- Lower half of the pod that holds a drone's lift motor at the end of its boom.
- Datum: the motor's axis, on the split plane through the boom's axis; x outboard, y toward the motor's leads.
- Boom: 25 mm carbon tube, ending at x −30. Supply wires come out of it.
- The upper half closes on the split plane. M3 screws come down through it at (−19.5, ±19.5) and (28.5, ±18), which also hold the motor, and at (−61, ±16) and (−39, ±16) beside the boom.
- Inside: a speed controller, 36 × 24 mm, centred at (4, −4), with its base 2.5 mm below the split. It needs cooling air.
- The motor's plug, 19 mm wide, enters at x 3 from the +y side and dips 2.2 mm below the split.
- Loads: 32 N thrust and 0.7 N m. The pod must not creep round the boom over the years.
- 1,600 a year.

At 1,600 a year a mould pays. Glass-filled nylon is stiff enough for walls of about 2 mm. The shell's walls, pocket and slots draft away from the split plane, and nothing undercuts them, so the tool opens without slides.

Nylon creeps, so clamping alone could let the pod turn. The half-round seat is therefore bored 0.05 mm over the boom's radius for adhesive. Its area is π × 12.5 × 38.5 = 1,500 mm². At a cautious 2 MPa that holds 3 kN, or 37 N m of twist.

The split face lies 0.25 mm back, so the collar can close on the boom. The four bosses under the motor's screws stand higher, only 0.08 mm back, and meet their partners once the collar is tight.

Eight 4 mm holes take threaded inserts from below, where the screws pull them home. Five slots in the floor cool the controller, and a 22 mm notch lets the plug in.

The model, in build123d:

```python
"""Carrier bottom, drawn upside down: z runs down from the split plane."""

import math
from build123d import *

def both_y(half):
    return half + [(x, -y) for x, y in reversed(half) if y]


INSERT_HOLE = 4
TUBE_D = 25
CLAMP_GAP = 0.25
CARRIER_PLAN = both_y([(-31, 11), (-23.5, 24), (-10, 27), (14, 27), (33, 22)])
CARRIER_WALL = 2
CARRIER_BOTTOM_H = 4.5
DRAFT = 1.5
CARRIER_SCREWS = both_y([(-19.5, 19.5), (28.5, 18)])
COLLAR = [(-69, 0), (-69, 13), (-68.6, 14.8), (-66.1, 14.8), (-65.5, 15.5), (-56.5, 15.5), (-55.9, 14.8), (-44.1, 14.8), (-43.5, 15.5), (-28, 15.5), (-26.5, 14), (-26, 0)]
COLLAR_BORE = [(-69, 0), (-69, 13), (-68.5, TUBE_D / 2), (-30, TUBE_D / 2), (-29.9, 10.5), (-28.6, 10), (-28.2, 0)]
COLLAR_SCREWS = both_y([(-61, 16), (-39, 16)])
COLLAR_BOTTOM_LUG = 8.2
CARRIER_BOSS = 8.4
COLLAR_SQUEEZE = 0.08
COLLAR_BOND = 0.05  # the lower half is primed and bonded to the boom, so that the pod stays put when the nylon creeps
LEAD_NOTCH_X, LEAD_NOTCH_W = 3, 22
ESC_X = 4


def outline(points, radius=0):
    """A polygon with rounded corners."""
    area = sum(a[0] * b[1] - a[1] * b[0] for a, b in zip(points, points[1:] + points[:1]))
    with BuildSketch(mode=Mode.PRIVATE) as sketch:
        Polygon(*(points if area > 0 else points[::-1]), align=None)
        if radius:
            fillet(sketch.vertices(), radius)
    return sketch.sketch


def discs(points, d):
    with BuildSketch(mode=Mode.PRIVATE) as sketch:
        Circle(d / 2)
    return Sketch([Pos(*p) * sketch.face() for p in points])


def oblongs(points, width, height, radius=0):
    with BuildSketch(mode=Mode.PRIVATE) as sketch:
        with Locations(*points):
            RectangleRounded(width, height, radius) if radius else Rectangle(width, height)
    return sketch.sketch


def slots(points, length, width, angle=0):
    with BuildSketch(mode=Mode.PRIVATE) as sketch:
        with Locations(*points):
            SlotOverall(length, width, rotation=angle)
    return sketch.sketch


def pad(sketch, start, end, plane=Plane.XY, taper=0, mode=Mode.ADD):
    extrude(plane.offset(start) * sketch, abs(end - start), dir=plane.z_dir * math.copysign(1, end - start), taper=taper, mode=mode)


def pocket(sketch, start, end, plane=Plane.XY, taper=0):
    pad(sketch, start, end, plane, taper, Mode.SUBTRACT)


def holes(points, d, start, end, plane=Plane.XY):
    pocket(discs(points, d), start, end, plane)


def half_round(profile, mode=Mode.ADD):
    """The upper half of a body of revolution about x; the profile is (x, radius)."""
    revolve(outline(profile), Axis.X, 180, mode=mode)


CENTRE = [(0, 0)]


def carrier_outside(height, lug):
    with BuildPart(mode=Mode.PRIVATE) as body:
        pad(outline(CARRIER_PLAN, 4.5), 0, height, taper=DRAFT)
        half_round(COLLAR)
        pad(discs(COLLAR_SCREWS, 7.6), 0, lug, taper=DRAFT)
    return body.part


def carrier_notch(side, height):
    """The motor's leads come in here."""
    with BuildPart(mode=Mode.PRIVATE) as notch:
        pad(oblongs([(LEAD_NOTCH_X, side * 26)], LEAD_NOTCH_W, 10), 0, height, taper=5)
    return notch.part


def carrier_shell(height, lug, notch, bond=0):
    add(carrier_outside(height, lug))
    with BuildSketch(mode=Mode.PRIVATE) as room:
        add(outline(CARRIER_PLAN))
        offset(amount=-CARRIER_WALL - 0.2, kind=Kind.INTERSECTION)
        add(discs(CARRIER_SCREWS, 9), mode=Mode.SUBTRACT)
    pocket(room.faces().sort_by(SortBy.AREA)[-1], 0, height - CARRIER_WALL, taper=DRAFT)
    half_round([(x, r + bond if r == TUBE_D / 2 else r) for x, r in COLLAR_BORE], Mode.SUBTRACT)
    pocket(oblongs(CENTRE, 150, 60), 0, CLAMP_GAP)  # the collar's halves never meet, so its screws squeeze the boom
    pad(discs(CARRIER_SCREWS, CARRIER_BOSS), COLLAR_SQUEEZE, CLAMP_GAP)  # the bosses meet once the collar is tight, and take the motor plate's screws
    add(carrier_notch(*notch), mode=Mode.SUBTRACT)


CARRIER_BOTTOM = (CARRIER_BOTTOM_H, COLLAR_BOTTOM_LUG, (1, CARRIER_BOTTOM_H - CARRIER_WALL))

with BuildPart() as shell:
    carrier_shell(*CARRIER_BOTTOM, COLLAR_BOND)
    pocket(slots(both_y([(ESC_X, 17), (ESC_X, 6), (ESC_X, 0)]), 26, 3), 0, CARRIER_BOTTOM_H, taper=DRAFT)  # cooling slots
    holes(CARRIER_SCREWS, INSERT_HOLE, 0, CARRIER_BOTTOM_H)
    holes(COLLAR_SCREWS, INSERT_HOLE, 0, COLLAR_BOTTOM_LUG)

result = shell.part
```
